The rotor hub of a hollow joint motor: it carries the magnets and drives the gearbox's sun. Up to 6400 rpm and 6.3 N m. Distances run backward along the axis from the gearbox thrust plate's front face.

- Thrust plate: 0 to 0.5 mm, 19.8 bore. Grease must stay ahead of it.
- Magnet ring: 68.7 bore, 75 outside, front face at 2 mm.
- Winding inside the magnets: starts at 3.6 mm.
- Bearings: 25 × 32 × 4 from 3.2 mm; 20 × 27 × 4 from 17.5 mm.
- Sun gear: hollow shank 13 mm outside, 10.6 inside, ending at 16 mm.
- Encoder ring: 19 mm bore, from 21.5 to 24.3 mm.
- A 10 mm cable tube passes through the middle at another speed; from 21.5 mm it has a 12 mm hub.
- Six per robot, 1,800 a year.

Everything here is round and has to run true, so the shaft is turned from C45 bar, and the seats for bearings and sun are ground.

A closed disc, 75 mm across, carries the magnets on a 0.7 mm step. Inside the magnets it is 1.7 mm thick, which keeps it 0.9 mm from the winding and 0.5 mm from the thrust plate. In front a 19.5 mm nose turns in the plate's bore with 0.15 mm all round. That gap holds the grease back without a rubbing lip, and the disc shields the winding from what gets past.

The sun's shank is pressed in 0.03 mm tight from 7.5 to 16 mm. By my estimate that grips about 18 N m, nearly three times the peak. The grip lies between the two bearing seats, so it doesn't swell them.

The bore is 10.8 mm round the cable tube and opens to 12.8 mm at the tail for the tube's hub.

CAD program (FreeCAD, mm):

```python
"""Large rotor shaft. Z points forward. Stations count backward from the thrust plate's front face, which lies at z = -23."""

import math
import FreeCAD as App
import Part
from FreeCAD import Vector


class LARGE:
    """A joint module. Its axis is Z, the housing's mounting face is z = 0, and the cable slot points to +Y."""
    gear_end = 23  # depth of the gear room
    bore = 76  # of the motor's room
    gears = (0.7, 24, 4)  # module, teeth of the suns, planets of the output stage
    stator = (40, 68)  # bore, outside
    front_bearing = (25, 32, 4)  # of the rotor: 6705
    rotor_bearing = (20, 27, 4)  # the rear one: 6704
    tube = 9  # cable bore


DISC_FRONT = 1
DISC_BACK = 2
DISC_SPIGOT = 2.7
HUB_START = 3.2
SUN_START = 7.5
SUN_END = 16
REAR_BEARING = 17.5
SHAFT_END = 24.3
ENCODER_START = 21.5
AIR_GAP = 0.35
GREASE_GAP = 0.15
BEARING_GRIP = 0.01
SUN_GRIP = 0.03
SLIP = 0.04


def broken(corners):
    """A turned outline as (radius, z), from corners (diameter, z) or (diameter, z, chamfer)."""
    points, outline = [(c[0] / 2, c[1]) for c in corners], []
    for k, (corner, here) in enumerate(zip(corners, points)):
        if len(corner) == 2:
            outline.append(here)
            continue
        for there in (points[k - 1], points[(k + 1) % len(points)]):
            share = corner[2] / math.dist(here, there)
            outline.append(tuple(a + (b - a) * share for a, b in zip(here, there)))
    return outline


def turn(outline):
    """Revolves an outline about Z."""
    points = [Vector(r, 0, z) for r, z in outline]
    half = Part.Face(Part.makePolygon(points + points[:1]))
    return half.revolve(Vector(0, 0, 0), Vector(0, 0, 1), 360)


def back(m, station):
    """The z of a station of the module."""
    return -(m.gear_end + station)


def tube_d(m):
    return m.tube + 1


def sun_socket(m):
    return tube_d(m) + 3 - SUN_GRIP


def journals(m):
    """Diameter, first and last station of the rotor's two bearing seats."""
    return [(bore + BEARING_GRIP, start, start + width) for (bore, _, width), start in ((m.front_bearing, HUB_START), (m.rotor_bearing, REAR_BEARING))]


def by_station(m, corners):
    return broken([(d, back(m, station), *chamfer) for d, station, *chamfer in corners])


def thrust_bore(m):
    return sun_d(m) + 3


def shaft_outline(m):
    """Its nose shuts the gear room with a gap seal, and its closed disc carries the magnet ring and keeps grease off the winding.
    The sun's shank is gripped between the bearings, so that it doesn't swell their seats."""
    (front, _, front_end), (rear, _, rear_end) = journals(m)
    disc, spigot, relief, clear = m.bore - 1, m.stator[1] + 2 * AIR_GAP - SLIP, tube_d(m) + 3.2, tube_d(m) + 0.8
    collar, waist, tail = m.front_bearing[0] + 1.6, m.rotor_bearing[0] + 1.6, m.rotor_bearing[0] - 1 - SLIP
    nose = thrust_bore(m) - 2 * GREASE_GAP
    return by_station(m, [(relief, 0, 0.3), (nose, 0), (nose, DISC_FRONT), (disc, DISC_FRONT), (disc, DISC_BACK), (spigot, DISC_BACK), (spigot, DISC_SPIGOT), (collar, DISC_SPIGOT),
                          (collar, HUB_START), (front, HUB_START), (front, front_end), (waist, front_end + 0.5), (waist, REAR_BEARING), (rear, REAR_BEARING),
                          (rear, rear_end), (tail, rear_end), (tail, SHAFT_END, 0.3), (clear + 2, SHAFT_END), (clear + 2, ENCODER_START - 0.5), (clear, ENCODER_START - 0.5),
                          (clear, SUN_END), (sun_socket(m), SUN_END), (sun_socket(m), SUN_START), (relief, SUN_START - 0.5)])


def sun_d(m):
    return m.gears[0] * m.gears[1]


m = LARGE

result = turn(shaft_outline(m))
Part.show(result)
```
